- One of two upright plates, inner faces 60 apart, carrying a gasoline model helicopter's drive, tank and controls. Points are (y,z) in mm from the main shaft's axis at floor level, y aft.
- Bearing blocks: M3 (±10,176.5/278.5); 2 mm dowels (0,176.5/278.5).
- Drive block, must return exactly: M3 (−73.75/−53.75/±10,232.9); dowels (−63.75/0,232.9).
- Other M3: (−95.75/−63.75/−31.75,73), (−197/−185/45/57,70.5), (−186,147), (29,255), (103,106), (−50,255); left only (102,135/147).
- Tapping screws 2.9: (−198,156/189), (−181,189), (−99/−90/50/58,273).
- Boom: M3 (84/142,203/241), adjustable 0.4.
- Bearing, 6 outside: (10,255).
- Servos 40×20, screws 48×10: lying (−138,255); right only, upright (−140,209).
- Switch 19.2×12.9: (76,258).
- Passing through: engine fan Ø100, y −63.75, z 146–171, its cover reaching forward to y −154; ports (−122,118); tank (−7,89)(78,89)(97,166)(−7,166) with 2 mm edging; gears Ø113, z 196–222, hub z 184–229; gears and hub slide out sideways, once moved 3 aft and 1.2 down.
- 120 N lift; vibration, gasoline. 300 a year.

All the interfaces lie in one plane, so a flat plate does the job: 2 mm 6061-T6, laser-cut and black anodised. Even if a single 2 mm dowel took the whole 120 N, it would press on the plate at 120 / (2 × 2) = 30 MPa.

The drive block must return exactly. Its rear dowel has a 2.02 mm round hole that places it. The front one has a slot 2.02 high and 3 long, which only keeps it level, so the hole spacing can't bind. These are finished on the mill. The screws beside them get 3.4 mm holes, so that the dowels alone locate. The bearing blocks' dowel holes, also 2.02 mm, and the bearing's 5.99 mm press seat are finished on the mill too, since the laser can't hold such fits.

The boom's holes are 3.8 mm, which gives M3 screws 0.4 mm each way.

I put the left-only and right-only holes in both plates. One part then serves both sides, at the price of an unused servo window on the left.

The gear window is stepped: long and low for the gears, taller in the middle for their hub. A large window round the engine lets the fan and ports through, and cooling air with them.

The model, in build123d:

```python
"""Side frame."""

import math
from build123d import *

BEARING_FIT = 0.01
PRESS = 0.02
CLEAR = {3: 3.2, 4: 4.2, 5: 5.2, 6: 6.2}
PIN_D = 2
DOWEL_SLOT = 3
DOWELLED_CLEAR = 3.4
BEARINGS = {
    "6901": (12, 24, 6), "6800": (10, 19, 5), "688": (8, 16, 5), "6706": (30, 37, 4), "MR105": (5, 10, 3),
    "MF63": (3, 6, 2.5, 7.2, 0.6), "MF84": (4, 8, 3, 9.2, 0.6), "MF106": (6, 10, 3, 11.2, 0.6), "F688": (8, 16, 5, 18, 1.1), "F6701": (12, 18, 4, 19.5, 0.8),
}
SERVO_L = 40
SERVO_W = 20
SERVO_HOLES = (48, 10)
SERVO_SHAFT = 10
FRAME_T = 2
FRAME_Z0 = 66
FRAME_Z1 = 283
FRAME_OUTLINE = [(-205, FRAME_Z0, 3), (78, FRAME_Z0, 8), (110, 98, 10), (116, 160, 10), (143, 166, 6), (156, 200, 8), (156, 246, 8), (125, 254, 20), (48, FRAME_Z1, 20), (-120, FRAME_Z1, 30), (-172, 272, 10), (-205, 215, 20)]
ENGINE_WINDOW = [(-172, 82, 6), (-21, 82, 6), (-21, 175, 6), (-172, 175, 6)]
GEAR_WINDOW = [(-59, 193, 3), (-26, 193, 3), (-17, 182, 3), (21, 182, 3), (30, 193, 3), (62, 193, 3), (62, 224, 3), (25, 224, 3), (17, 228.5, 3), (-14, 228.5, 3), (-22, 224, 3), (-59, 224, 3)]  # the main gears slide out through it
LIGHT_WINDOWS = [[(-120, 186, 4), (-72, 186, 4), (-72, 223, 4), (-120, 223, 4)], [(-36, 245, 4), (-4, 245, 4), (-4, 268, 4), (-36, 268, 4)]]
BLOCK_Z = (172, 274)
BLOCK_T = 9
BLOCK_SCREW_Y = 10
STRUT_Y = (-191, 51)
STRUT_MOUNT = (20, 9)
STRUT_MOUNT_SCREW_Y = 6
BRACE_FOOT, CRANK_PIVOT, LEVER_PIVOT = (103, 106), (-50, 255), (10, 255)
BOOM_SPACERS, MESH_HOLE = [(y, z) for y in (84, 142) for z in (203, 241)], 3.8  # the wide holes set the tail gear's backlash
CANOPY_POSTS = [(-186, 147), (29, 255)]
SWITCH_AT, SWITCH_HOLE = (76, 258), (19.2, 12.9)
CYCLIC_SERVO = (-128, 255)
THROTTLE_SERVO = (-140, 199)
TRAY_SCREWS, SERVO_MOUNT_SCREWS, GUIDE_SCREWS = [(-198, 156), (-181, 189), (-198, 189)], [(-99, 273), (-90, 273)], [(50, 273), (58, 273)]
MAIN_MODULE = 1.25
PINION_TEETH = 13
MAIN_TEETH = 89
ENGINE_Y = -MAIN_MODULE * (PINION_TEETH + MAIN_TEETH) / 2
ENGINE_Z = 80
MOUNT_SCREW_Y = (-32, 0, 32)
CLUTCH_BLOCK_Z = 229
CLUTCH_BLOCK_T = 7.8
STAY_SCREWS = [(102, 135), (102, 147)]
TANK = [(-7, 89, 9), (78, 89, 9), (97, 166, 9), (-7, 166, 9)]
EDGING_T = 2
X, Y, Z = Vector(1, 0, 0), Vector(0, 1, 0), Vector(0, 0, 1)
SIDES = (1, -1)


def across(x):
    """The plane at x on which (y, z) are drawn."""
    return Plane.YZ.offset(x)


def station(y):
    """The plane at y on which (x, z) are drawn; it faces the nose."""
    return Plane.XZ.offset(-y)


def closed(runs):
    """A face from corners given as (point), (start, end) or (start, middle, end), joined by lines."""
    edges = []
    for run, following in zip(runs, runs[1:] + runs[:1]):
        if len(run) > 1:
            edges.append(Edge.make_three_point_arc(*run) if len(run) == 3 else Edge.make_line(*run))
        if (following[0] - run[-1]).length > 1e-6:
            edges.append(Edge.make_line(run[-1], following[0]))
    face = Face(Wire(edges))
    return face if face.normal_at().Z > 0 else -face


def outline(corners):
    """A polygon of corners (x, y), (x, y, fillet) or (x, y, -chamfer)."""
    points, runs = [Vector(c[0], c[1]) for c in corners], []
    for k, corner in enumerate(corners):
        size, here = corner[2] if len(corner) > 2 else 0, points[k]
        back, on = (points[k - 1] - here).normalized(), (points[(k + 1) % len(points)] - here).normalized()
        half = math.acos(max(-1, min(1, back.dot(on)))) / 2
        if size > 0:
            leg = size / math.tan(half)
            runs.append((here + back * leg, here + (back + on).normalized() * (size / math.sin(half) - size), here + on * leg))
        else:
            runs.append((here - back * size, here - on * size) if size else (here,))
    return closed(runs)


def lever(eyes):
    """The outline of a belt laid anticlockwise round circles (x, y, radius); a negative radius is a hollow."""
    normals = []
    for a, b in zip(eyes, eyes[1:] + eyes[:1]):
        normals.append(math.atan2(b[1] - a[1], b[0] - a[0]) - math.acos((a[2] - b[2]) / math.hypot(b[0] - a[0], b[1] - a[1])))
    runs = []
    for k, (x, y, r) in enumerate(eyes):
        start, end = normals[k - 1], normals[k]
        turn = (end - start) % math.tau if r >= 0 else -((start - end) % math.tau)
        runs.append(tuple(Vector(x + r * math.cos(start + turn * f), y + r * math.sin(start + turn * f)) for f in ((0, 0.5, 1) if r else (0,))))
    return closed(runs)


def oblong(x0, x1, y0, y1, r=0):
    return outline([(x0, y0, r), (x1, y0, r), (x1, y1, r), (x0, y1, r)])


def slab(face, start, end, along="z", mode=Mode.ADD):
    """Extrudes a face drawn in (y, z), (x, z) or (x, y) from start to end along x, y or z."""
    plane, way = {"x": (across(start), X), "y": (station(start), Y), "z": (Plane.XY.offset(start), Z)}[along]
    extrude(plane * face, end - start, dir=way, mode=mode)


def holes(places, along, d, depth):
    """Holes that start at the places and run along a direction."""
    with Locations(*[Plane(at, z_dir=along) for at in places]):
        Cylinder(d / 2, depth, align=(Align.CENTER, Align.CENTER, Align.MIN), mode=Mode.SUBTRACT)


def servo_points(shaft, along):
    """The middle of a servo's case and its four screws, in the plane of its tabs; along points from the case to the shaft."""
    (y, z), (a, b) = shaft, along
    y, z = y - a * SERVO_SHAFT, z - b * SERVO_SHAFT
    return (y, z), [(y + (a * i * SERVO_HOLES[0] + b * j * SERVO_HOLES[1]) / 2, z + (b * i * SERVO_HOLES[0] + a * j * SERVO_HOLES[1]) / 2) for i in SIDES for j in SIDES]


def servo_window(y, z, upright=False):
    a, b = ((SERVO_L + 1.2) / 2, (SERVO_W + 1.2) / 2)[::-1 if upright else 1]
    return oblong(y - a, y + a, z - b, z + b, 1.6)


def grown(corners, by):
    return offset(outline(corners), by, mode=Mode.PRIVATE).face()


BLOCK_SCREWS = [[(s * BLOCK_SCREW_Y, z + BLOCK_T / 2) for s in SIDES] for z in BLOCK_Z]
BLOCK_DOWELS = [(0, z + BLOCK_T / 2) for z in BLOCK_Z]
CLUTCH_BLOCK_DOWELS = [(y, CLUTCH_BLOCK_Z + CLUTCH_BLOCK_T / 2) for y in (ENGINE_Y, 0)]
CLUTCH_BLOCK_SCREWS = [(y + s * BLOCK_SCREW_Y, z) for y, z in CLUTCH_BLOCK_DOWELS for s in SIDES]
ENGINE_MOUNT_SCREWS = [(ENGINE_Y + y, (FRAME_Z0 + ENGINE_Z) / 2) for y in MOUNT_SCREW_Y]
STRUT_MOUNT_SCREWS = [(y + s * STRUT_MOUNT_SCREW_Y, FRAME_Z0 + STRUT_MOUNT[1] / 2) for y in STRUT_Y for s in SIDES]
SERVO_SITES = [(CYCLIC_SERVO, (1, 0)), (THROTTLE_SERVO, (0, -1))]
ROCKER_PANEL = oblong(SWITCH_AT[0] - SWITCH_HOLE[0] / 2, SWITCH_AT[0] + SWITCH_HOLE[0] / 2, SWITCH_AT[1] - SWITCH_HOLE[1] / 2, SWITCH_AT[1] + SWITCH_HOLE[1] / 2, 0.55)


def dowel_slot():
    """The clutch block's rear dowel places it."""
    (y, z), play = CLUTCH_BLOCK_DOWELS[0], (DOWEL_SLOT - PIN_D) / 2
    return lever([(y + s * play, z, (PIN_D + PRESS) / 2) for s in SIDES])


screws = [*sum(BLOCK_SCREWS, []), *ENGINE_MOUNT_SCREWS, *STRUT_MOUNT_SCREWS, *CANOPY_POSTS, *TRAY_SCREWS, *SERVO_MOUNT_SCREWS, *GUIDE_SCREWS, *STAY_SCREWS, BRACE_FOOT, CRANK_PIVOT]
windows = [outline(ENGINE_WINDOW), outline(GEAR_WINDOW), *map(outline, LIGHT_WINDOWS), grown(TANK, EDGING_T), ROCKER_PANEL]
for shaft, along in SERVO_SITES:
    middle, tabs = servo_points(shaft, along)
    windows.append(servo_window(*middle, upright=bool(along[1])))
    screws += tabs
with BuildPart() as part:
    slab(outline(FRAME_OUTLINE), 0, FRAME_T, "x")
    for window in windows:
        slab(window, 0, FRAME_T, "x", Mode.SUBTRACT)
    holes([(0, y, z) for y, z in screws], X, CLEAR[3], FRAME_T)
    holes([(0, y, z) for y, z in BOOM_SPACERS], X, MESH_HOLE, FRAME_T)
    holes([(0, *LEVER_PIVOT)], X, BEARINGS["MF63"][1] - BEARING_FIT, FRAME_T)
    holes([(0, y, z) for y, z in CLUTCH_BLOCK_SCREWS], X, DOWELLED_CLEAR, FRAME_T)
    holes([(0, y, z) for y, z in BLOCK_DOWELS + CLUTCH_BLOCK_DOWELS[1:]], X, PIN_D + PRESS, FRAME_T)
    slab(dowel_slot(), 0, FRAME_T, "x", Mode.SUBTRACT)

result = part.part
```
